The lid of an industrial socket has a hollow hub, on which a locking ring turns. This part closes the hub's front, keeps the ring on and carries a 28 × 20 mm rating label.

Depths are from the hub's front end, radii from its axis.

- Hub: 44.6 mm bore, narrowing by 0.6° a side to a closed floor 8.2 mm deep. The floor does the sealing.
- Four windows pierce the hub's wall at depths of 5.2 to 6.4 mm, centred near 45° to the lid's centre lines. Each spans 12.4 to 19.1 mm above or below the horizontal one.
- Ring: 48.2 mm bore, front face 0.25 mm deep. Its wings start at radius 28 mm. It must turn freely without turning this part.
- Room in front of the hub: 7.5 mm.
- Load: 50 N on the open lid's rim can lift the ring against this part's edge with about 63 N.
- Fitted once, from the front, without tools or loose fasteners.
- -25 to +50 °C; 50,000 a year.

Snap hooks suit a part that is pushed in once from the front, and the hub already has windows for them. PA6 is tough enough to bend on fitting, and injection moulding forms disc and hooks in one piece.

The 54 mm disc overlaps the ring by 2.9 mm all round and stops 1 mm short of its wings. It is 1.8 mm thick, with a flat front for the label.

Behind it, a 1.2 mm skirt enters the hub's bore. It has the bore's taper but stands 0.1 mm clear all round, so it is 44.4 mm across at the disc. At the bore's own 44.6 mm no clearance would be left, and moulding tolerance could jam it before the barbs reach their windows. Eight 1.5 mm slots free four hooks, each about 8.6 mm wide; the stretches between them stay stiff and centre the cap to within 0.1 mm. The barbs stand out 0.7 mm from the skirt and so 0.6 mm beyond the bore, or 0.5 mm where the cap sits to one side. They hold at 5.3 mm depth, 0.1 mm behind the windows' front edge. Fitting strains a hook by about 1.5 × 1.2 × 0.6 / 5.3² = 4%, once. The barbs also fill the windows' width to within about 0.2 mm, so the turning ring cannot drag the cap round.

With 63 N at the disc's edge, the two nearest barbs share 63 × 51 / 40 = 80 N. This also bends their hooks inward, so their hold is to be tested.

The part in CadQuery (millimetres):

```python
"""Cap. Z points to the front; the hub's front end is at z = CAP_Z, so a depth is CAP_Z - z."""

from math import radians, tan
import cadquery as cq

DRAFT = 0.6
WALL = 2.5
BREAK = 0.3
HUB_BORE_R = 22.3
SKIRT_T, SKIRT_Z, HOOK_ARC, HOOK_SLOT, SNAP_Z, BARB = 1.2, 4, 22, 1.5, 5.4, 0.6
SKIRT_GAP = 0.1  # between skirt and bore, all round; the barbs are measured from the bore
CAP_D = 54
CAP_Z = 10.7
CAP_T = 1.8
SLOPE = tan(radians(DRAFT))

outer = HUB_BORE_R - SKIRT_GAP
inner = outer - SKIRT_T
lean = (CAP_Z - SKIRT_Z) * SLOPE

# Skirt, slotted into four hooks
cap = (
    cq.Workplane("XZ")
    .polyline([
        (inner - BREAK, CAP_Z),
        (inner, CAP_Z - BREAK),
        (inner + lean, SKIRT_Z),
        (outer - lean, SKIRT_Z),
        (outer, CAP_Z),
    ])
    .close()
    .revolve(360, (0, 0, 0), (0, 1, 0))
)
root, crest = HUB_BORE_R - BREAK, HUB_BORE_R - lean + BARB
barb = (
    cq.Workplane("XZ")
    .polyline([(root, SKIRT_Z), (crest, SNAP_Z - 0.2), (crest, SNAP_Z), (root, SNAP_Z)])
    .close()
    .revolve(HOOK_ARC, (0, 0, 0), (0, 1, 0))
    .rotate((0, 0, 0), (0, 0, 1), -HOOK_ARC / 2)
)
for angle in (45, 135, 225, 315):
    cap = cap.union(barb.rotate((0, 0, 0), (0, 0, 1), angle))
for side in (1, -1):
    slots = (
        cq.Workplane("XY")
        .polarArray(HUB_BORE_R, 45 + side * (HOOK_ARC + 4) / 2, 360, 4)
        .rect(2 * WALL, HOOK_SLOT)
        .extrude(CAP_Z)
    )
    cap = cap.cut(slots)

# Disc
disc = (
    cq.Workplane("XY", origin=(0, 0, CAP_Z))
    .circle(CAP_D / 2)
    .extrude(CAP_T)
    .faces(">Z")
    .edges()
    .fillet(0.7)
)

result = cap.union(disc)
```
